On the end of a gripper's jaw shaft sit a ball bearing and, further out, a lever. Something must keep the two apart and pass on the clamping force.

Datum is the bearing's outer side. The shaft is 20 mm across. The bearing's inner ring is 27 mm across at its face; its outer ring stands still in a housing. The housing goes on for another 18 mm with a 36 mm bore. The lever's face, with a 42 mm hub, starts at 31 mm. An M8 screw in the shaft's end clamps lever, your piece and inner ring against a shoulder with up to 20 kN.

The shaft swings 60° to and fro with every bag. Dust gets in. Each gripper has two such shafts, so we need 300 a year.

A piece of tube does this: 25 mm outside, 2 mm wall, sawn a little long and faced to 31 mm.

The outside is smaller than the inner ring's 27 mm, so the tube presses on the turning ring alone and never touches the outer ring. In the housing's 36 mm bore it keeps 5.5 mm of air all round, so it rubs on nothing. Dust can't fall through, since the bearing closes the bore's inner end. Some will lie there, and the bearing's own shields or seals must keep it from the balls.

The 21 mm bore slides over the 20 mm shaft with 0.5 mm all round. It needs no fit, because the clamping holds it in place.

The ring of metal has an area of 145 mm². At 20 kN that is 138 MPa, which S235 bears. A saw alone won't do for the ends. At 138 MPa the tube shortens by only 0.02 mm, so ends that are 0.1 mm out of parallel would press on one side, and the clamped lever would pull the bearing askew. Both ends are faced on a lathe, parallel within 0.02 mm, and deburred. Zinc plating keeps rust off.

The part in CadQuery (millimetres):

```python
"""Jaw spacer."""

import cadquery as cq

BEAM_Y = 135
HANGER_T = 30
HANGER_Y = BEAM_Y - HANGER_T / 2
JAW_BEARING = (20, 42, 12)
LEVER_Y = 163


def sleeve(d, wall, length):
    return cq.Workplane("XY").circle(d / 2).circle(d / 2 - wall).extrude(length)


JAW_SPACER = (25, 2, LEVER_Y - HANGER_Y - JAW_BEARING[2])


def make_jaw_spacer():
    return sleeve(*JAW_SPACER)


result = make_jaw_spacer()
```
